A mower's deck hangs from two cross shafts that rock in the frame's side members. We need the seat for the bush at each shaft end.

1. The side member is a steel tube, 20 mm wide and 40 high with 2 mm walls. It may be drilled across to suit.
2. A 4 mm plate with a 17 mm hole lies against the tube's outer face, on the same axis.
3. The bush is 16 mm inside and 18 outside, with a body 16 mm long. Its 24 mm flange lies on the tube's inner face.
4. Opposite seats are 832 mm apart between inner faces and must be in line after the frame is welded.
5. The load is up to 1,700 N radially, with slow rocking through 42°.
6. Quantity: 2,000 a year.

Two 2 mm tube walls can't hold a pressed bush, so a solid ring fills the tube from face to face. It is turned from S235 bar, which welds to the member: 24.9 mm outside, to slide into a 25 mm cross hole, and 20 mm long. Its weld on the tube's inner face comes under the rim of the bush's flange, so it is ground flush before the bush goes in.

The outside diameter backs the bush's 24 mm flange almost to its rim and leaves 3.4 mm of wall round the finished bore. On the 16 mm bush, 1,700 N over 16 × 16 mm is under 7 MPa.

The bore is finished at 18 mm, with a 0.5 mm lead-in for pressing. Welding would pull a finished bore out of line, so it is reamed afterwards from inside the frame, on one bar that runs through both sides. A ring turned to the full 18 mm would leave the reamer nothing to cut, so this one is turned to 17 mm, which leaves 0.5 mm a side to bore and ream in line. Its lead-ins are turned 1 mm deep, with 19 mm mouths, so that reaming leaves the 0.5 mm. The bush's body takes up only 16 mm of the ring's 20, so the reamer stops short of the plate and its 17 mm hole.

CAD program (FreeCAD, mm):

```python
"""Pivot boss."""

import FreeCAD as App
import Part
from FreeCAD import Vector

RAIL = 20
BOSS_D = 25
CHAMFER = 0.5

BOSS_BORE = 18  # H7 seat of a 16 x 18 flanged bush
REAM_STOCK = 0.5  # on the bore's wall, bored and reamed in line after welding


def rims(shape, radius):
    """The circular edges of a radius."""
    return [e for e in shape.Edges if isinstance(e.Curve, Part.Circle) and abs(e.Curve.Radius - radius) < 1e-4]


outer_radius = (BOSS_D - 0.1) / 2
bore_radius = BOSS_BORE / 2 - REAM_STOCK

boss = Part.makeCylinder(outer_radius, RAIL).cut(Part.makeCylinder(bore_radius, RAIL))
boss = boss.makeChamfer(CHAMFER, rims(boss, outer_radius))
boss = boss.makeChamfer(CHAMFER + REAM_STOCK, rims(boss, bore_radius))

result = boss
Part.show(result)
```
